Staff walk past the turning floor of a treatment robot, where this cover hides two drive motors and a circuit board. From the floor's centre, at its surface: one motor, 190 mm square, lies across with its axis 350 forward and 125 up, and reaches 352 to the left. The other stands 45 high, 190 square, centred 150 to the left. The board's box is 52 high, 125 to 305 left and 478 to 642 forward. The iron casting that carries the first motor lies to the right. Up to a height of 222 it begins 12 to the left, and at that height it runs from 142 to 558 forward; above that it begins 2 to the right. Two more covers carry the surface on, beyond a seam 8 to the left and another 40 to the rear. The floor's steel ends 882 from its centre, at a flush rubber rim 18 wide, and has M5 threads at (left, forward) 396, 20; 396, 300; 396, 580; 300, 722; and 116, 830. The cover is wiped with disinfectant, may be leaned on, and comes off for service. The firm builds ten robots a year, with one cover each.

Ten large shells a year do not pay for an injection mould, and this one is too big to print in one piece. I vacuum-form it from ABS, with a wall of 4.5 mm, and paint it. The sheet is stretched to about twice its area, so it starts about 9 mm thick. It is pulled on one tool with the cover across the left seam, and the router parts them, so the surfaces run on without a step.

The main shape is a barrel lying across, about an axis 100 below the floor and 300 forward. Its radius falls from 440 to 410 toward the left end. That gives about 336 of height at the seam, well over the motor's top at 220. The casting is closer: at 558 forward and 222 up the skin clears it by 19, and its higher part stands beyond the seam. The end wall leans by 3° above the axis, but only by about 1° at the floor toward the front and rear, so air is blown under the shell to free it from the tool. Its edge has a radius of 50, so the sheet does not thin at a sharp corner. A lower step runs on toward the front beside the seam.

A flange lies flat on the floor round the outside, with five 5.5 mm holes over the threads. It runs into the walls with a 5 mm radius.

All screws are on the left and at the front, so the skin alone would hang free at the corner where the seams meet, some 350 from the end wall. A flat strip of the skin, 350 long and wide, would sink by 240 mm under a hand's 100 N; the curve and the end wall help, but it would still give by centimetres. So ribs at least 40 deep are cemented inside along both seams, and a leg 30 wide runs from that corner to the floor. The rib beside the left seam and the leg begin 20 left of the floor's centre, clear of the casting, and the rear rib clears the standing motor by 11.

Ribs and leg are cut from the same 9 mm ABS sheet, which cements well to the skin and expands with it, as aluminium would not. The longer rib spans 840. With a strip of skin 100 wide as its flange, and taken as straight, it sinks by about 4 mm under the same hand at the middle. They are cemented in while the cover's flange lies on a flat plate, so that the leg ends level with it.

The model, in build123d:

```python
"""Hump cover."""

import math
from collections import namedtuple
from functools import cache
from build123d import *

X, Y, Z = Vector(1, 0, 0), Vector(0, 1, 0), Vector(0, 0, 1)


def facing(origin, normal, x_dir=None):
    """A plane that looks along normal."""
    return Plane(origin, x_dir=x_dir or (Y if abs(Vector(normal).X) > 0.9 else X), z_dir=normal)


def up(z, x=0, y=0):
    return facing((x, y, z), Z)


PITCH = {3: 0.5, 4: 0.7, 5: 0.8, 6: 1, 8: 1.25, 10: 1.5, 12: 1.75, 14: 1.5, 16: 2, 24: 3, 40: 1.5}
CLEAR = {3: 3.4, 4: 4.5, 5: 5.5, 6: 6.6, 8: 9, 10: 11, 12: 13.5, 16: 17.5, 24: 26}
HEAD_ROOM = {4: 8, 5: 12, 6: 14, 8: 15, 10: 18, 12: 20, 16: 28, 24: 48}
LEAD_IN = 0.5
Feature = namedtuple("Feature", "kind plane spots d depth through head above outline", defaults=(False, 0, 0, None))


def clearance(plane, spots, m, depth, sunk=0):
    """Holes for screws whose heads bear on the plane; sunk: the height of their counterbore or spot face."""
    return Feature("drill", plane, spots, CLEAR[m], depth, True, HEAD_ROOM[m] if sunk else 0, sunk)


def oblong(x0, y0, x1, y1, r=0):
    return [(x0, y0, r), (x1, y0, r), (x1, y1, r), (x0, y1, r)]


RIM_D = 1800
DECK_R = 882
DECK_WALL = 4.5
SKIRT = 25
SPLIT, SPINE_SEAM = -40, -8  # seams: at this cover's rear edge, and at its right edge
SPINE_X, SPINE = (12, 190), [(-620, -SKIRT, 0), (345, 455, 270), (842, 45, 40), (848, -SKIRT, 0)]
STEP_X, STEP = (-105, 60), [(520, -SKIRT, 0), (530, 200, 20), (720, 112, 80), (806, 40, 30), (810, -SKIRT, 0)]
CHEEK_TAIL = -220
CHEEK_INNER = 404
HUMP_AXIS, HUMP = (300, -100), [(40, 440), (-362, 410), (-385, 0)]
HUMP_EDGE = [(-408, SPLIT), (SPINE_SEAM - 1, SPLIT), (SPINE_SEAM - 1, 900), (-128, 900), (-128, 748, 12), (-404, 728)]
CHEEK_EDGE = [(CHEEK_INNER - 1, CHEEK_TAIL), (512, CHEEK_TAIL), (545, -40), (567, 170), (567, 420), (528, 752), (CHEEK_INNER - 1, 752)]
HUMP_SCREWS = [(-396, 20), (-396, 300), (-396, 580), (-300, 722), (-116, 830)]
HUMP_RIB_X, HUMP_RIB, HUMP_LEG = -20, (9, 40, 20), 30  # right side of ribs and leg; the ribs' thickness, depth and height over the floor; the leg's width
FLANGE_SEAT = up(DECK_WALL)
HUMP_CUTS = dict(screws=clearance(FLANGE_SEAT, HUMP_SCREWS, 5, DECK_WALL))


def outline(corners):
    """A face from corners (x, y, radius), or a disc from (x, y, diameter)."""
    if not isinstance(corners, list):
        return Face(Wire.make_circle(corners[2] / 2, Plane((corners[0], corners[1], 0))))
    points, edges, ends = [Vector(*c[:2]) for c in corners], [], []
    for k, p in enumerate(points):
        r = corners[k][2] if len(corners[k]) > 2 else 0
        a, b = (points[k - 1] - p).normalized(), (points[(k + 1) % len(points)] - p).normalized()
        half = math.radians(a.get_angle(b)) / 2
        ends.append((p + a * (r / math.tan(half)), p + (a + b).normalized() * (r / math.sin(half) - r), p + b * (r / math.tan(half))) if r else (p, None, p))
    for k, (start, middle, end) in enumerate(ends):
        if (start - ends[k - 1][2]).length > 1e-6:
            edges.append(Edge.make_line(ends[k - 1][2], start))
        if middle is not None:
            edges.append(Edge.make_three_point_arc(start, middle, end))
    return Face(Wire(edges))


def inset(face, by):
    return Face(face.outer_wire().offset_2d(-by)) if by else face


def prism(face, z0, z1, on=Plane.XY):
    return Solid.extrude(on * face.moved(Pos(0, 0, z0)), on.z_dir * (z1 - z0))


def turned(profile, on=Plane.XY):
    """A solid of revolution about the plane's normal, from corners (radius, z)."""
    return on * Solid.revolve(Plane.XZ * outline(profile), 360, Axis.Z)


def block(x0, x1, y0, y1, z0, z1):
    return Solid.make_box(x1 - x0, y1 - y0, z1 - z0, Plane((x0, y0, z0)))


def behind(solid, origin, normal, by=0):
    """What lies behind a plane, moved in by a wall's thickness."""
    plane = Plane(origin, z_dir=normal).offset(-by)
    return solid.cut(prism(outline(oblong(-4000, -4000, 4000, 4000)), 0, 4000, plane)).solid()


def cutters(f):
    """The room that a machined feature leaves."""
    if f.outline:
        return [prism(outline(f.outline), 0, f.above, f.plane)]
    if f.kind == "groove":
        way = Edge.make_three_point_arc(*f.spots) if len(f.spots) == 3 else Edge.make_line(*f.spots)
        return [prism(Face(Wire([way]).offset_2d(f.d / 2)), -f.depth, 1, f.plane)]
    r, past = f.d / 2, 1 if f.through else 0
    wall = [(r, max(f.above, 0.01 if f.head else 1)), (r, -f.depth - past), (0, -f.depth - past)]
    if f.kind == "tap" and not f.through:
        core, floor = r - PITCH[f.d] / 2, -f.depth - 2 * PITCH[f.d]
        wall[-1:] = [(core, -f.depth), (core, floor), (0, floor)]
    elif f.kind == "cone":
        wall[-1] = (0, -f.depth - 0.3 * f.d)
    elif f.kind == "sink":
        wall[:1] = [(f.head / 2, 1), (f.head / 2, 0), (r, r - f.head / 2)]
    elif f.head:
        wall[:1] = [(f.head / 2, f.above), (f.head / 2, 0), (r, 0)]
    elif f.kind == "bore" and not f.through:
        wall[:1] = [(r + LEAD_IN, 1), (r + LEAD_IN, 0), (r, -LEAD_IN)]
    return [turned([(0, wall[0][1]), *wall], Plane(f.plane.from_local_coords((*p, 0)), f.plane.x_dir, f.plane.z_dir)) for p in f.spots]


def machine(cuts):
    """Cuts the features out of the part that is being built."""
    for feature in cuts.values():
        add(cutters(feature), mode=Mode.SUBTRACT, clean=False)


def blended(solid, radius):
    """Rounds every inside corner."""
    hollow = []
    for edge in solid.edges():
        normals = [f.normal_at(edge @ 0.5) for f in solid.faces() if edge in f.edges()]
        if len(normals) == 2 and normals[0].get_angle(normals[1]) > 3 and solid.is_inside(edge @ 0.5 + (normals[0] - normals[1]).normalized() * 0.3):
            hollow.append(edge)
    return solid.fillet(radius, hollow) if hollow else solid


LEAN = math.tan(math.radians(2))


def ridge(corners, sides, edge, w, crown=None):
    """A side outline drawn across between two leaning walls, its upper edges rounded; crown domes the right wall."""
    solid = prism(inset(outline(corners), w), sides[0] - 5, sides[1] + 5, Plane.YZ)
    solid = behind(solid, (sides[0], 0, 0), (-1, 0, LEAN), w)
    if crown:
        ball = Solid.make_sphere(crown[0] - w, Plane((sides[1] - crown[0], *crown[1:]), x_dir=-X, z_dir=Y))
        solid = (solid & ball).solid()
    else:
        solid = behind(solid, (sides[1], 0, 0), (1, 0, LEAN), w)
    walls = [f for f in solid.faces() if abs(f.normal_at().X) > 0.8]
    return solid.fillet(edge - w, [e for f in walls for e in f.edges() if e.center().Z > -10])


@cache
def spine(w):
    return ridge(SPINE, SPINE_X, 18, w)


@cache
def hump(w):
    half = [(x, r, 50 if k == 1 else 0) for k, (x, r) in enumerate(HUMP)]
    side = inset(outline(half + [(x, -r, e) for x, r, e in half[-2::-1]]), w) & outline(oblong(-500, 0, 100, 500))
    whole = Solid.revolve(side.face(), 360, Axis.X).moved(Pos(0, *HUMP_AXIS) * Rot(-90, 0, 0))
    return behind(whole, (0, 0, -SKIRT), -Z)


def on_deck(solid, w, y0, y1):
    """A length of the covers' common shape, blended in itself and into a flange."""
    solid = blended((solid & block(-600, 600, y0, y1, -20, 600)).solid(), 8 + w)
    return blended(solid.fuse(block(-600, 700, y0, y1, -30, DECK_WALL - w)), 5 + w)


@cache
def hump_form(w):
    return on_deck(spine(w).fuse(hump(w), ridge(STEP, STEP_X, 14, w)), w, SPLIT - 10, 1000)


def hump_ribs():
    """Ribs of ABS sheet along both seams, and a leg under the corner where they meet."""
    right, (thick, deep, low) = HUMP_RIB_X, HUMP_RIB
    rear, front = SPLIT - 5, SPLIT + thick  # the seam's cut trims them at the rear
    ribs = [block(-400, right, rear, front, low, 600), block(right - thick, right, rear, 900, low, 600)]
    return [*(rib.cut(hump(DECK_WALL + deep)).solid() for rib in ribs), block(right - HUMP_LEG, right, rear, front, 0, 600)]


def flange_outline(edge):
    return (outline(edge) & outline((0, 0, RIM_D - 2 if edge is CHEEK_EDGE else 2 * DECK_R + 2))).face()


form = hump_form
edge = HUMP_EDGE
cuts = HUMP_CUTS

with BuildPart() as cover:
    add(form(0).cut(form(DECK_WALL).cut(*hump_ribs()).solid()))  # the room inside leaves out ribs and leg
    add(prism(flange_outline(edge), -1, 600), mode=Mode.INTERSECT)
    machine(cuts)

result = cover.part
```
